- 1,000 a year, for the sprung drive wheels of an indoor robot.
- The part joins the tops of two guide rods and passes the push of two springs into a chassis plate above.
- Datum: the plate's underside, midway between the rods; y runs from rod to rod.
- Rods: 12.7 mm across, at y = ±48, ending 6.5 mm below the plate, with an M6 thread in each end.
- Plate: 6.6 mm holes at y = ±20, and 12 mm holes over the rods.
- Springs: 20 mm across, at y = ±20, free length 59 mm, 2.8 N/mm. Their lower seats lie 49.5 mm below the plate. Each must push with at least 50 N at rest.
- The sliding block's top lies 21.5 mm below the plate and must be able to rise 8 mm. A 3 mm rubber ring on each rod stops it.
- Each rod's top pushes sideways with about 50 N.
- The wheel starts 23 mm to one side of the rods' line.

Thickness settles most of this part. At 9.5 mm the springs are 40 mm long and push with 19 × 2.8 = 53 N each. The block still rises 21.5 − 9.5 − 3 = 9 mm before the rubber stops it.

The same 9.5 mm gives the two M6 threads at y = ±20 one and a half diameters of grip, so screws from above need no nuts inside the springs.

Each rod enters a seat 12.8 mm wide and 3 mm deep, which locates it. A 6.6 mm hole above lets a screw pull the rod's end home, with its head in the plate's 12 mm hole. A push of 50 N on 12.7 x 3 mm is 1.3 MPa.

I mill it from 6061-T6 flat bar, 38.1 mm wide and 124 long. Seats and threads are cut in one set-up, because their pitch decides whether the block slides freely. Half the width is 19 mm, which clears the wheel by 4.

CAD program (CadQuery, mm):

```python
"""Spring bridge. Joins the tops of two guide rods, and passes the springs' push into the chassis plate above.
z = 0 is the bridge's underside; the plate's underside, the brief's datum, lies at z = 9.5."""

import cadquery as cq

CLEAR = {3: 3.4, 4: 4.5, 5: 5.5, 6: 6.6}  # ISO 273 medium
ROD_Y = 48
ROD_D = 12.7
ROD_SPIGOT = 3
ROD_SEAT = ROD_D + 0.1
BLOCK_W = 38.1
BLOCK_L = 124
BRIDGE_H = 9.5
BRIDGE_HOLES = [(0, -20), (0, 20)]

rod_seats = (
    cq.Workplane("XY")
    .pushPoints([(0, -ROD_Y), (0, ROD_Y)])
    .circle(ROD_SEAT / 2)
    .extrude(ROD_SPIGOT)
)

bridge = (
    cq.Workplane("XY")
    .box(BLOCK_W, BLOCK_L, BRIDGE_H, centered=(True, True, False))
    .faces(">Z")
    .workplane(origin=(0, 0, BRIDGE_H))
    .pushPoints([(0, -ROD_Y), (0, ROD_Y)])
    .hole(CLEAR[6])
    .cut(rod_seats)
    .faces(">Z")
    .workplane(origin=(0, 0, BRIDGE_H))
    .pushPoints(BRIDGE_HOLES)
    .hole(6)
)

result = bridge
```
